This part joins a blast hose to its nozzle and sets the nozzle's height on a wall-blasting robot.

Heights are above the mouth of the nozzle's thread, at the middle setting.
- Nozzle from below: 50 mm contractor thread, 4.5 turns per inch, 28 mm long, with a rubber washer 32 × 50 × 4 mm on top.
- Hose from above: 32 × 48 mm rubber, up to 7 bar. It must end on the washer, so that grit touches no metal. Pressure pulls on it with 7 bar × 1,810 mm² = 1.27 kN.
- Carrier: a 60 mm bore from −19 to 61 mm, in which the part slides to seven settings, 10 mm apart, 30 mm up or down. A sprung 6 mm pin in the carrier, at 17 mm, locks it.
- Above 125 mm a fixed bar passes 31 mm from the axis.
- Grit and spray; 60 a year.

Everything but the locking and screw holes is round, so the holder is turned from 6061-T6, then drilled, milled and anodised. It is 194 mm long and 59.9 mm across where it slides in the carrier. Above that it narrows to 54 mm, which clears the bar by 4 mm and saves weight.

The nozzle's thread is followed by a 51 mm relief for the washer. The hose bore starts at 31.4 mm, so hose and nozzle squeeze the washer to 3.4 mm and the grit runs from rubber to nozzle.

The hose has to resist 1.27 kN. The bore is 47.6 mm, a tight fit, with three grooves of 49.7 mm into which the hose swells. Nine holes of 3.3 mm take self-tapping screws that bite into the hose's wall, at 141 N each.

Seven blind holes, 6 mm across and 3 mm deep, lie in a row 10 mm apart for the pin. Being blind, they leave thread and relief whole. They are milled with flat floors, which stop 1.5 mm short of the relief: the point of a common 118° drill is 1.8 mm long and would break through.

The part in OpenSCAD (millimetres):

```openscad
// Nozzle holder. The hose ends on the nozzle's washer, so that the grit meets no aluminium.

$fn = 180;
eps = 0.01;

LEAD = 0.5;  // lead-in chamfer
HOSE_D = 48;
HEAD_LOW = 216;
KNOB_Z = 252;
HOLDER_Z = 235;
HOLDER_L = 175;
HOLDER_D = 60;
HOLDER_NECK = 54;
HOLDER_SCREWS = [100, 125, 150];
HOLDER_SKIRT = HOLDER_Z - HEAD_LOW;  // below its thread
HOSE_SCREW_PILOT = 3.3;
HOLDER_BORE = HOSE_D - 0.4;
BARB_D = 49.7;
BARB_W = 5;
BARBS = [110, 135, 160];  // the hose swells into these grooves
INDEX_D = 6;
INDEX_DEEP = 3;
INDEX_HOLES = [for (k = [-3:3]) KNOB_Z - HOLDER_Z + 10 * k];
NOZZLE_THREAD = 50;
NOZZLE_IN = 28;
NOZZLE_WASHER_T = 4;
NOZZLE_SEAT = NOZZLE_IN + 0.85 * NOZZLE_WASHER_T;
NOZZLE_RELIEF = 9;

relief = NOZZLE_SEAT - NOZZLE_RELIEF;
wide = NOZZLE_THREAD + 1;

// A turned piece, from corners [diameter, z].
module turned(points) {
    rotate_extrude()
        polygon([for (p = points) [p[0] / 2, p[1]]]);
}

// A hole down from the origin, open at the top.
module drilled(d, depth) {
    translate([0, 0, -depth])
        cylinder(d = d, h = depth + eps);
}

module body() {
    skirt_d = HOLDER_D - 0.1;
    turned([
        [NOZZLE_THREAD, 0],
        [wide, -LEAD],
        [wide, -HOLDER_SKIRT + LEAD],
        [wide + 2 * LEAD, -HOLDER_SKIRT],
        [skirt_d - 2, -HOLDER_SKIRT],
        [skirt_d, -HOLDER_SKIRT + 1],
        [skirt_d, 66],
        [HOLDER_NECK, 69],
        [HOLDER_NECK, HOLDER_L],
        [HOLDER_BORE + 3, HOLDER_L],
        [HOLDER_BORE, HOLDER_L - 1.5],
        [HOLDER_BORE, NOZZLE_SEAT],
        [wide, NOZZLE_SEAT],
        [wide, relief],
        [NOZZLE_THREAD, relief]
    ]);
}

difference() {
    body();

    for (z = BARBS)
        translate([0, 0, z])
            cylinder(d = BARB_D, h = BARB_W);

    for (z = INDEX_HOLES)
        translate([0, -HOLDER_D / 2, z])
            rotate([90, 0, 0])
                drilled(INDEX_D, INDEX_DEEP);

    for (z = HOLDER_SCREWS, a = [60, 180, 300])
        rotate([0, 0, a])
            translate([HOLDER_NECK / 2, 0, z])
                rotate([0, 90, 0])
                    drilled(HOSE_SCREW_PILOT, 5);
}
```
